Two slot sensors tell a wafer robot where its swing stands. This part turns with the spindle and interrupts their beams. Angles are seen from above.

- Travel: 296° between end pads. The limit sensor must trip 10° before either pad; the home sensor must trip before it at the anticlockwise end only.
- Sensors: beams 20.6 mm from the axis, home 28° clockwise of limit. Their slots are 5 mm high and open toward the axis, from 18 to 25 mm out. Both sit on one plate that slides 1.5 mm either way, which moves the beams about 4° round the axis.
- Spindle: 25 mm, with a flat 0.5 mm deep. At mid-travel the flat points 51° clockwise of the limit sensor.
- Seat: a 32 mm pulley hub, 0.5 mm below the slots' mid-height. A 32 mm nut clamps from above.
- A cover stands 23.5 mm from the axis.
- No load but its own motion, at 180°/s.
- Clean room air; 60 a year.

One vane can serve both ends of the swing if it fills the angle that the travel leaves over. That is 360 - 296 = 64°, plus 10° at each end for the early trip: 84°.

At mid-travel the vane must point away from the limit sensor, so its middle lies 51 + 180 = 231° anticlockwise from the spindle's flat. Turning anticlockwise, it reaches the home beam 28° before the limit beam. At the other end the pad stops it short of home, which tells the two ends apart.

The vane's radius is 22.5 mm: 1.9 mm past the beams, 2.5 mm short of the slots' ends and 1 mm clear of the cover. Elsewhere the ring is 32 mm across and stays out of the jaws.

The hole has a flat to match the spindle, so the flag, right side up, goes on at one angle only, but for its play. It is laser cut from 1 mm stainless 304 and runs in the middle of the 5 mm slots.

The hole is 0.1 mm clear of the spindle all round, and the flat is only 7 mm wide, so the flag can turn up to 3.7° either way before the nut holds it. That could leave 6.3° before one pad instead of 10°. Once the nut is tight, the sensors' plate must therefore be slid, by up to 1.4 mm, until the limit sensor trips 10° before both pads.

The part in OpenSCAD (millimetres):

```openscad
// Swing flag. The vane darkens the limit sensor early enough to brake from full speed before either stop.

$fn = 96;

SLIP = 0.1;  // play of spacers and the flag on their seats
HEAD_ANGLE = -8;
SWING_ENDS = [-103, 193];  // the pads
BRAKING_ANGLE = 10;  // how far before the pads the limit sensor trips
SWING_RANGE = [for (end = SWING_ENDS) end - HEAD_ANGLE];
SWING_MIDDLE = (SWING_RANGE[0] + SWING_RANGE[1]) / 2;
SHAFT_FLAT = 0.5;
SLEEVE_BEARING = [25, 37, 7];
HOUSING_RIGHT = 30;
PULLEY_HUB_D = 32;
FLAG_T = 1;
FLAG_R = 22.5;
FLAG_SECTOR = 360 - (SWING_ENDS[1] - SWING_ENDS[0]) + 2 * BRAKING_ANGLE;
SENSOR_BEAM = 10;
SWING_SENSOR_X = [-5, 5];
FLAG_ANGLE = acos(SWING_SENSOR_X[0] / norm([SWING_SENSOR_X[0], HOUSING_RIGHT - SENSOR_BEAM])) + 180 - SWING_MIDDLE;

function polar(radius, angle) = radius * [cos(angle), sin(angle)];

// A rectangle between two limits each way.
module rectangle(u, v) {
    translate([u[0], v[0]])
        square([u[1] - u[0], v[1] - v[0]]);
}

journal = SLEEVE_BEARING[0] / 2 + SLIP;

module flag() {
    linear_extrude(FLAG_T) {
        difference() {
            union() {
                intersection() {
                    polygon([
                        [0, 0],
                        polar(2 * FLAG_R, FLAG_ANGLE - FLAG_SECTOR / 2),
                        polar(2 * FLAG_R, FLAG_ANGLE + FLAG_SECTOR / 2)
                    ]);
                    circle(FLAG_R);
                }
                circle(d = PULLEY_HUB_D);
            }
            circle(journal);
        }
        rectangle([journal - SHAFT_FLAT, journal + 1], [-5, 5]);
    }
}

flag();
```
